Trim ring where a coffee machine's hand lever enters the side of the housing.

- Datum: the lever bar's axis, on the outer face of a flat 0.8 mm steel side panel.
- The bar is 10 mm across and turns 92°. A bearing behind the panel lets it move 0.4 mm sideways under a hard push; the collar must never take that load.
- The panel has a 13.2 mm hole for the bar and two 4.7 mm holes, 11 mm fore and aft, all of which must be hidden.
- Two countersunk 2.9 mm screws pass through those holes into plastic bosses flush with the panel's inner face.
- The bar begins to bend 16 mm out from the panel.
- Bright finish to match polished steel; fingers and wet cloths touch it.
- Quantity: 20,000 a year.

This is a small visible ring with countersinks and a soft edge, the same every time, so I have it die-cast in zinc, polished and chromed. It leaves the die nearly finished.

The screw holes in the panel reach 13.35 mm from the axis. An outside diameter of 34 mm covers them with about 3.6 mm to spare. The bore is 11.2 mm, 0.6 mm clear of the bar all round, so the bearing's 0.4 mm is used up before the lever can touch the chrome. The bore widens outward by 1.5° and the outside has 2° of draft, both for the die.

Thickness is 4.5 mm. That sinks the screw heads flush and leaves over 3 mm of zinc under each countersink. A 1.8 mm radius round the outer edge leaves nothing to catch a cloth.

The part in CadQuery (millimetres):

```python
"""Collar."""

import cadquery as cq

CLEAR = 3.3
LEVER_D = 10
COLLAR_D, COLLAR_T, COLLAR_BORE, COLLAR_SCREW = 34, 4.5, LEVER_D + 1.2, 11

bore = cq.Workplane("XY").circle(COLLAR_BORE / 2).extrude(COLLAR_T, taper=-1.5)

collar = (
    cq.Workplane("XY")
    .circle(COLLAR_D / 2)
    .extrude(COLLAR_T, taper=2)
    .faces(">Z")
    .edges()
    .fillet(1.8)
    .cut(bore)
    .faces(">Z")
    .workplane(origin=(0, 0, COLLAR_T))
    .pushPoints([(-COLLAR_SCREW, 0), (COLLAR_SCREW, 0)])
    .cskHole(CLEAR, 2 * 2.8, 90)
)

result = collar
```
